Front cover for the electronics box of a drone's camera gimbal, 300 a year. It also has to cool a video encoder that gives off 1.5 W. The cover stands in the gap between the discs of the two front propellers, just outside their wash. The onboard computer feeds the encoder, so it also runs on the ground with the propellers stopped.

Datum: the middle of the box's lower edge, x across, z up. The box's front is 31 mm wide at the bottom, 45 mm from z = 9.5 upward, and 32 mm high. It has pilot holes for 2.2 mm screws at (±22.2, 11.8), (±22.2, 29.2) and (±10.8, 5), the upper four in round columns 5.6 mm across.

The encoder, 20 x 18 mm, lies flat behind the cover, centred at z = 18.5, with M2 threads on 12.8 x 11 mm. The same screws hold a 1 mm thick four-lobed plate on the front: a 15 mm disc with a 7 mm lobe round each screw. It should be let in flush. An oval lamp, 2.3 x 4.5 mm, shows at (-6, 5), upright.

Heat settles the material. The front has about 14 cm² of surface; with some 30 W/m²K in moving air, 1.5 W warms it by about 36 K. Plastic would hold that heat at the encoder, while aluminium spreads it over the whole face. The 30 W/m²K take about 2 m/s of air along the face; whether hover gives that between the discs is still to be measured.

On the ground the cover alone is too small. In still air, with about 15 W/m²K including radiation, 1.5 W warms it by about 71 K, to 96 °C on a 25 °C day, which burns a finger. So the computer's designer is asked for a switched supply to the encoder, which goes off when the propellers stop and runs for two minutes at most before they start: 180 J into 9 g of aluminium, 8 J/K, warm it by 22 K at most. That is safe only from a cold cover: just after a flight it is still 36 K warm, and two more minutes could bring it to 83 °C. So the same request keeps the encoder off for ten minutes after a flight or a run on the ground, or until the propellers turn, by a clock that runs on through a battery change. The cover loses 0.021 W/K to still air, so by then it is down to about 7 K, and two minutes bring it to 55 °C at most. Until the computer does all this, the encoder stays unplugged.

The cover is milled from plate in two set-ups and anodised. It follows the box's outline, screw columns included, and is 2 mm thick. The six inner corners where the columns meet the outline have a 1 mm radius, as an end mill can't cut them sharp; there the cover stands less than 0.3 mm proud of the box. A raised panel, 28 x 28 mm, adds 1 mm. The four-lobed recess is cut through that extra millimetre only, with 0.2 mm of play, so the inset plate lies flush and the full 2 mm remains between it and the encoder.

Four M2 clearance holes pull inset, cover and encoder together, which keeps the heat path tight. The six box screws have 2.5 mm holes; the lower two pass the raised panel. The lamp sits in a 2.4 x 4.6 mm slot.

The model, in build123d:

```python
"""Gimbal cover. Front cover; x and y lie as the housing's x and z, z points forward."""

from build123d import *

CLEAR = {1.6: 1.8, 2: 2.2, 2.2: 2.5, 2.5: 2.9, 3: 3.4}  # clearance holes
BOX_H = 32
BOX_W = 45
BOX_FOOT = (15.5, 9.5)
BOX_EARS, BOX_EAR_D = [(x, z) for x in (-22.2, 22.2) for z in (11.8, 29.2)], 5.6
BOX_LOW_SCREWS = [(-10.8, 5), (10.8, 5)]
COLUMN_R = 1  # inner corners where the screw columns meet the outline, for a 2 mm end mill
COVER_T, PANEL, PANEL_Z = 2, (27, 28, 1), 15.5
CLOVER_Z, CLOVER_D, CLOVER_LOBES, CLOVER_LOBE_D = 18.5, 15, (12.8, 11), 7
STATUS_AT = (-6, 5)
STATUS = (4.6, 2.4)


def mirrored(half):
    """A line from its half at +x, and on through its mirror image."""
    return [*half, *((-x, y) for x, y in reversed(half) if x)]


def both_sides(half):
    """An outline from its half at +x."""
    return anticlockwise(mirrored(half))


def anticlockwise(points):
    area = sum(a[0] * b[1] - b[0] * a[1] for a, b in zip(points, [*points[1:], points[0]]))
    return list(points) if area > 0 else list(reversed(points))


def box_outline(inset=0.0):
    """The gimbal housing seen from the front."""
    with BuildSketch() as outline:
        Polygon(*both_sides([(BOX_FOOT[0], 0), (BOX_W / 2, BOX_FOOT[1]), (BOX_W / 2, BOX_EARS[-1][1]), (BOX_EARS[-1][0], BOX_H)]), align=None)
        if inset:
            offset(amount=-inset, kind=Kind.INTERSECTION)
        with Locations(*BOX_EARS):
            Circle(BOX_EAR_D / 2, mode=Mode.SUBTRACT if inset else Mode.ADD)
    return outline.sketch


def clover(play=0.0):
    with BuildSketch() as leaf:
        Circle(CLOVER_D / 2 + play)
        with GridLocations(*CLOVER_LOBES, 2, 2):
            Circle(CLOVER_LOBE_D / 2 + play)
    return leaf.sketch


with BuildPart() as cover:
    with BuildSketch():
        add(box_outline())
    extrude(amount=COVER_T)
    fillet(cover.edges().filter_by(Axis.Z).filter_by(lambda e: 1 < e.center().Y < BOX_H - 1 and abs(e.center().X) < BOX_W / 2 + 0.1), COLUMN_R)
    with BuildSketch(Plane.XY.offset(COVER_T)):
        with Locations((0, PANEL_Z)):
            RectangleRounded(PANEL[0] + 1, PANEL[1], 2.5)
        with Locations((0, CLOVER_Z)):
            add(clover(0.2), mode=Mode.SUBTRACT)
    extrude(amount=PANEL[2])
    with Locations(*BOX_EARS, *BOX_LOW_SCREWS):
        Hole(CLEAR[2.2] / 2)
    with Locations((0, CLOVER_Z)):
        with GridLocations(*CLOVER_LOBES, 2, 2):
            Hole(CLEAR[2] / 2)
    with BuildSketch():
        with Locations(STATUS_AT):
            SlotOverall(*STATUS, rotation=90)
    extrude(amount=COVER_T + PANEL[2], mode=Mode.SUBTRACT)

result = cover.part
```
